This is the body of a backdraft damper that joins two round ducts of 160.0 to 160.6 mm bore. Each duct slides at least 35 mm over an end of 158.7 to 159.3 mm outside diameter and must stop there. Measure from the point where the hinge axis crosses the duct's axis. A 3 mm pin runs through both walls, with a head 4.6 mm across and 0.7 mm high that the outlet duct must pass over; the hinge's end knuckles, 4.2 mm across, reach 78.2 mm out along it. Two flaps sweep a sphere of 77.6 mm radius and may stand 40 mm past the outlet end. A soft sealing ring, 80.5 mm in outer radius, lies from 3.2 to 12.7 mm upstream and needs backing against about 4 N. Length is limited to 120 mm and mass to 250 g. The air is moist, there is no coating line, and 20,000 are needed a year.

The air is moist and nothing can be coated afterwards, so the sleeve is galvanised DX51D. At 0.5 mm it weighs about 200 g; 0.7 mm would break the mass limit.

One rolled bead, 1.5 mm high and about 10 mm wide on top, stops the ducts outside at 162 mm across. Inside, it houses the sealing ring, with its inlet flank as backing. Each spigot keeps about 43 mm for the duct.

The strip is sheared, joggled, rolled and stitch-welded along an 8 mm lap. The joggle steps the inner sheet inward, so the outside stays round, and the lap still clears the flaps by 0.9 mm.

The bead is rolled next and draws in 1 mm of length. Only then are the two pin seats pressed and pierced at 3.1 mm, so beading cannot move them. The flats lie 0.2 mm below the spigot's surface: they let the duct pass over the pin's head, and give the end knuckles a level face inside.

CAD program (CadQuery, mm):

```python
"""Sleeve. Without a bead it is the plain tube as it comes off the rolls."""

from math import degrees, hypot, radians, tan
import cadquery as cq

SPIGOT_D = 159
LENGTH = 102
WALL = 0.5
OUTLET_Y = -44
BEAD_H, BEAD_TOP, BEAD_FLANK, BEAD_FILLET = 1.5, 11, 2, 2  # stops the ducts outside, and holds the seal inside
LAP, JOGGLE = 8, 2.5  # stitch-welded seam; its tongue is stepped in, so that the spigots stay round
LAP_GAP = 0.05  # the welds press the lap shut; a hair is left between its sheets
WELDS, WELD_PITCH, WELD_END = 5, 6.5, 10.5  # in each spigot
DENT_L, DENT_W, DENT_DEPTH = 5, 3, 0.15  # the welding wheels' oval dents
SEAT_D, SEAT_SINK, SEAT_DRAFT = 5, 0.2, 30  # flats in the bead's flank, for the pin's ends and the end knuckles
PIN_HOLE = 3.1
RADIUS = SPIGOT_D / 2
INLET_Y = OUTLET_Y + LENGTH
MIDDLE_Y = OUTLET_Y + LENGTH / 2
DRAW_IN = hypot(BEAD_FLANK, BEAD_H) - BEAD_FLANK  # beading shortens each spigot by so much


def wall_section(outer, inner, bead):
    """A lengthwise section between two radii, with the bead; an inner radius of 0 fills it to the axis."""
    top, foot = BEAD_TOP / 2, BEAD_TOP / 2 + BEAD_FLANK
    outlet, inlet = (OUTLET_Y, INLET_Y) if bead else (OUTLET_Y - DRAW_IN, INLET_Y + DRAW_IN)
    sides = []
    for r in (outer, inner):
        crest = []
        if bead and r:
            crest = [(r, MIDDLE_Y - foot), (r + bead, MIDDLE_Y - top), (r + bead, MIDDLE_Y + top), (r, MIDDLE_Y + foot)]
        sides.append([(r, outlet), *crest, (r, inlet)])
    points = sides[0] + sides[1][::-1]
    sketch = cq.Sketch().polygon(points + points[:1])
    if bead:
        sketch = sketch.vertices("not(<Y or >Y)").fillet(BEAD_FILLET).reset()
    return sketch


def revolve(section, angle=360):
    """Turns a section about the sleeve's axis."""
    return cq.Workplane("XY").placeSketch(section).revolve(angle, (0, 0), (0, 1))


def drum(r, bead):
    """All that lies within one face of the wall, with the pin's two seats pressed into the bead."""
    body = revolve(wall_section(r, 0, bead))
    if bead:
        draft = tan(radians(SEAT_DRAFT))
        seat_r = SEAT_D / 2 + (RADIUS - r) * draft
        for side in (1, -1):
            seat = cq.Solid.makeCone(
                seat_r, seat_r + 2 * bead * draft, 2 * bead,
                cq.Vector(0, 0, side * (r - SEAT_SINK)), cq.Vector(0, 0, side),
            )
            body = body.cut(cq.Workplane(obj=seat))
    return body


def from_seam(arc):
    """The half plane through the axis that lies so many mm above the middle of the seam."""
    return cq.Location((0, 0, 0), (0, 1, 0), 180 + degrees(arc / RADIUS))


bead = BEAD_H

tongue_r = RADIUS - WALL - LAP_GAP
part = drum(RADIUS, bead).cut(drum(RADIUS - WALL, bead))

# lap seam: slit, joggle and tongue
slit = revolve(wall_section(RADIUS + 1, RADIUS - 1, bead).moved(from_seam(LAP / 2)), degrees(JOGGLE / RADIUS))
joggle = (
    cq.Workplane("XY")
    .placeSketch(
        wall_section(RADIUS, RADIUS - WALL, bead).moved(from_seam(LAP / 2 + JOGGLE)),
        wall_section(tongue_r, tongue_r - WALL, bead).moved(from_seam(LAP / 2)),
    )
    .loft(ruled=True)
)
tongue = revolve(wall_section(tongue_r, tongue_r - WALL, bead).moved(from_seam(-LAP / 2)), degrees(LAP / RADIUS))
part = part.cut(slit).union(joggle).union(tongue)

if bead:
    # weld nuggets, with the electrodes' dents on both sides
    welds = [(MIDDLE_Y + side * (LENGTH / 2 - WELD_END - i * WELD_PITCH), 0) for side in (-1, 1) for i in range(WELDS)]

    def ovals(x):
        return (
            cq.Workplane("YZ", origin=(x, 0, 0))
            .pushPoints(welds)
            .slot2D(DENT_L, DENT_W)
            .extrude(DENT_DEPTH, both=True)
        )

    part = part.union(ovals(WALL - RADIUS)).cut(ovals(-RADIUS)).cut(ovals(WALL - tongue_r))
    part = part.cut(cq.Workplane("XY").circle(PIN_HOLE / 2).extrude(SPIGOT_D, both=True))

result = part
```
